Where a drone's front right arm stub leaves the fuselage, the skin has a large notch. A cover must close it neatly.

Datum: the point on the stub's axis where the cover's outer face lies. The axis is horizontal.

- The fuselage wall crosses the axis 34 mm inboard, upright and 2.7° off square, nearer to the datum at its front edge.
- The notch extends 18 mm above and below the axis, 18 mm forward of it and 36 mm rearward. The next skin panel begins 0.3 mm behind its rear end.
- The stub carries a 31 mm collar at the datum. Its outer end, also 31 mm, is already fitted, so the cover goes on over it.
- Two tabs on the fuselage lie 20 mm above the axis. They take 2.2 mm tapping screws from above, 8 mm inboard of the datum and 18 mm to each side.
- It carries no flight load, only knocks and weather.
- Needed: 150 a year.

Nothing but the skin's appearance and protection depends on this piece, so it can be a thin shell: PA12, powder printed, 1.5 mm thick. Printing also copes with an inner edge that must follow a slanting wall; I trim that edge to stand 0.2 mm off the skin.

The outer face is 48 mm wide and 43 mm high. Its hole is 31.8 mm, so the stub's 31 mm end passes through, and the collar then fills the hole to within 0.4 mm all round.

From that face the block widens towards the fuselage, mostly rearward and downward, and covers the whole notch. At its 46 mm depth the block's rear side lies 42 mm from the axis (`far` in the model), so that its edge laps the next panel by 1.6 mm. At 38 mm the edge would stop 1.5 mm short of that panel and leave a slit 36 mm high, which lets rain in. Because of the lap, the cover goes on after the panel. The top stays flat at 21.5 mm above the axis. Its underside therefore rests on the two tabs, and the screws pass through 2.5 mm holes without bending the shell. The outer edges have 1 mm chamfers.

The model, in CadQuery:

```python
"""Front right cover, drawn where it sits on the aircraft: nose toward -y, z up. The brief's datum lies at (-85, -169, 360)."""

import math
import cadquery as cq

SIDES = (1, -1)  # left, right
WALL = 1.5
BELLY = 311
TOP = 405
NOSE_Y, NOSE_HALF, FLANK = -186, 34, 82
PLAN = [(NOSE_HALF, NOSE_Y), (FLANK, -110), (FLANK, 57), (100, 77), (73, 141), (51, 181)]
COVER_SCREW_BACK, COVER_SCREW_SIDE, COVER_HALF_HEIGHT = 8, 18, 21.5
ARM_Z, SWEEP = 360, 35
COVER_FACE = (85, -169)  # where the stub leaves its cover
THREAD_D = 31


def both_sides(half):
    """A closed outline from its left half."""
    return [*half, *[(-x, y) for x, y in reversed(half)]]


def hull(inset=0.0):
    """The body below the top deck."""
    return (
        cq.Workplane("XY", origin=(0, 0, BELLY))
        .polyline(both_sides(PLAN))
        .close()
        .offset2D(-inset, "intersection")
        .extrude(TOP - BELLY)
    )


def root_cover():
    """The tapered block round a left stub, ending against the wall."""
    heading = math.radians(-SWEEP)
    face = cq.Plane(
        origin=(*COVER_FACE, ARM_Z),
        xDir=(math.cos(heading), math.sin(heading), 0),
        normal=(0, 0, 1),
    )
    across = cq.Plane(origin=face.origin, xDir=face.yDir, normal=face.xDir)
    depth = 46
    half, (near, far) = 24, (-26, 42)  # the front one laps the next skin panel
    top, bottom = COVER_HALF_HEIGHT, -32

    def block(inset):
        return (
            cq.Workplane(across)
            .workplane(offset=-depth)
            .moveTo((near + far) / 2, (bottom + top) / 2)
            .rect(far - near - 2 * inset, top - bottom - 2 * inset)
            .workplane(offset=depth - inset)
            .rect(2 * (half - inset), 2 * (top - inset))
            .loft(ruled=True)
        )

    body = (
        block(0)
        .edges()
        .filter(lambda e: across.toLocalCoords(e.Center()).z > -depth + 1)
        .chamfer(1)
    )
    thread = cq.Workplane(across).circle(THREAD_D / 2 + 0.4).extrude(3, both=True)
    cover_screws = (
        cq.Workplane(face)
        .workplane(offset=COVER_HALF_HEIGHT)
        .pushPoints([(-COVER_SCREW_BACK, s * COVER_SCREW_SIDE) for s in SIDES])
        .circle(1.25)
        .extrude(2.5, both=True)
    )
    return body.cut(block(WALL)).cut(hull(-0.2)).cut(thread).cut(cover_screws)


result = root_cover().mirror("YZ")
```
